The electrical gear of an automatic cart is wired on the bench and then lowered into its control box as one unit. This part carries that gear. Positions are from the box's middle: x across, y toward its back, in mm.

- Box: 397 x 207 inside, with small bend radii along the floor.
- Midway along front and back, a tab for the lid, 40 wide, reaches inward near the top, to 79 from the middle. The loaded part must pass both.
- Four M6 screws at (±182, -49) and (±182, 81) run through 4 mm spacers and the box's floor into the cart's frame.
- DIN rail: M4 screws at (-138.5, 1) and (61.5, 1). With its units it weighs 1.8 kg.
- Circuit board: four M3 standoffs, 72 apart in x and 92 in y, centred on (152, 12).
- Nobody can reach underneath once it is in.
- 60 per year.

Since nobody can reach underneath, every thread has to be in the plate itself. At 4.76 mm, an M4 gets nearly seven turns and an M3 more than nine, so no nuts are needed. The material is 5052-H32 aluminium, laser-cut and tapped, with no bends.

The plate measures 388 x 192 mm, which leaves 4.5 mm at each end and 7.5 mm at front and back for lowering it in. On its spacers it also stands clear of the floor's bend radii.

The lid's tabs would catch a plain rectangle, since they reach to 79 mm from the middle and the plate's edge lies at 96 mm. A notch, 46 mm wide and 20 mm deep, in each long edge gives 3 mm of room all round.

Four 6.6 mm holes let the M6 screws clamp plate, spacers and box to the frame in one go.

CAD program (CadQuery, mm):

```python
"""Backplate."""

import cadquery as cq

PLATE_5 = 4.76
CLEAR = {3: 3.4, 4: 4.5, 5: 5.5, 6: 6.6, 8: 9, 10: 11}
HALF = 20
END_Y = 590
BOX_RAIL_Y = -440
BOX = (400, 210, 183)
BOX_FRONT = -626
BOX_Y = BOX_FRONT + BOX[1] / 2
BOX_TAB = (40, 26)
BOX_SCREWS = [(x, y - BOX_Y) for x in (-182, 182) for y in (HALF - END_Y, BOX_RAIL_Y)]
BACKPLATE = (388, 192)
DIN_AT = (-38.5, 1)
DIN_SCREWS = 200
BOARD_AT = (152, 12)
BOARD_SCREWS = (92, 72)


def grid(wide, deep=0, centre=(0, 0)):
    """The corners of a rectangle, or the ends of a line."""
    return sorted({(centre[0] + i * wide / 2, centre[1] + j * deep / 2) for i in (-1, 1) for j in (-1, 1)})


DIN_HOLES, BOARD_HOLES = grid(DIN_SCREWS, centre=DIN_AT), grid(*BOARD_SCREWS[::-1], BOARD_AT)

# to pass the lid's tabs
tab_notches = (
    cq.Workplane("XY")
    .pushPoints(grid(0, BOX[1]))
    .rect(BOX_TAB[0] + 6, 2 * BOX_TAB[1] + 6)
    .extrude(PLATE_5)
    .edges("|Z")
    .fillet(3)
)

plate = (
    cq.Workplane("XY")
    .box(*BACKPLATE, PLATE_5, centered=(True, True, False))
    .edges("|Z")
    .fillet(5)
    .cut(tab_notches)
    .faces(">Z")
    .workplane(origin=(0, 0, PLATE_5))
    .pushPoints(BOX_SCREWS)
    .hole(CLEAR[6])
    .pushPoints(DIN_HOLES)
    .hole(4)
    .pushPoints(BOARD_HOLES)
    .hole(3)
)

result = plate
```
